One cord closes all the fingers of a prosthetic hand, and its eye pulls on this cross pin with up to 250 N. Measured from the cord's plane, two straps 1.5 mm thick with 3.1 mm eyes stand with their inner faces 0.95 mm to each side and carry the pin; beyond them it passes freely through slots, up to 6.3 mm high, in two plates whose outer faces are 4.5 mm to each side. The pin swings with the straps, must keep plates and straps together when the cord is slack, and has to come out again for service. There is 8 mm of room in front of the cord's plane and 8.5 mm behind it. The cord is 1 mm thick; ten pins a year.

A short pin in bending, handled at each service, is best turned from stainless bar, which needs no coating.

With 125 N in each strap, 1.7 mm from the cord, the bending is 125 x 1.7 = 213 N mm. The thinnest place under the cord is 2.7 mm across, so the stress is 213 / 1.93 = 110 MPa, which 303 carries. The rest of the shank is 3 mm. That waist is a shallow round groove with a 2 mm radius, and it keeps the cord's eye in the middle, off the straps' edges.

The head is 7 mm wide, more than the slot's 6.3 mm. At the other end a groove of 2.3 mm takes an E-clip, with a 7 mm washer under it for the same reason. Between head and washer are 9.4 mm for plates that measure 9 mm, so the pin swings freely. In all it is 12.8 mm long and reaches 5.9 mm forward and 6.9 mm back, inside the room given.

The part in CadQuery (millimetres):

```python
"""Roller. Passes through the slots of both plates, both straps and the drive cord's eye; z = 0 is under its head."""

import cadquery as cq

LEAD_IN = 0.3
BODY_PLATE, BODY_GAP = 2, 5
ROLLER_D, ROLLER_HEAD_D, ROLLER_HEAD, ROLLER_END = 3, 7, 1.2, 1
ROLLER_WAIST_D, ROLLER_WAIST_R = 2.7, 2  # for the eye of the drive cord
END_PLAY = 0.2
WASHER_M3_THICK = 0.5
ROLLER_WAIST = BODY_GAP / 2 + BODY_PLATE + END_PLAY  # from its head
ROLLER_GRIP = 2 * ROLLER_WAIST + WASHER_M3_THICK  # head and washer are both wider than the slot
ROLLER_CLIP_GROOVE, ROLLER_CLIP_SLOT = 2.3, 0.7


def turned(profile):
    """Revolves (radius, z) points about z."""
    return cq.Workplane("XZ").polyline(profile).close().revolve(360, (0, 0, 0), (0, 1, 0))


r, groove, end = ROLLER_D / 2, -ROLLER_GRIP - ROLLER_CLIP_SLOT, -ROLLER_GRIP - ROLLER_CLIP_SLOT - ROLLER_END
roller = turned([(0, ROLLER_HEAD), (ROLLER_HEAD_D / 2 - LEAD_IN, ROLLER_HEAD), (ROLLER_HEAD_D / 2, ROLLER_HEAD - LEAD_IN), (ROLLER_HEAD_D / 2, 0), (r, 0), (r, -ROLLER_GRIP),
                 (ROLLER_CLIP_GROOVE / 2, -ROLLER_GRIP), (ROLLER_CLIP_GROOVE / 2, groove), (r, groove), (r, end + LEAD_IN), (r - LEAD_IN, end), (0, end)])
waist = (
    cq.Workplane("XZ")
    .moveTo(ROLLER_WAIST_D / 2 + ROLLER_WAIST_R, -ROLLER_WAIST)
    .circle(ROLLER_WAIST_R)
    .revolve(360, (0, 0, 0), (0, 1, 0))
)

result = roller.cut(waist)
```
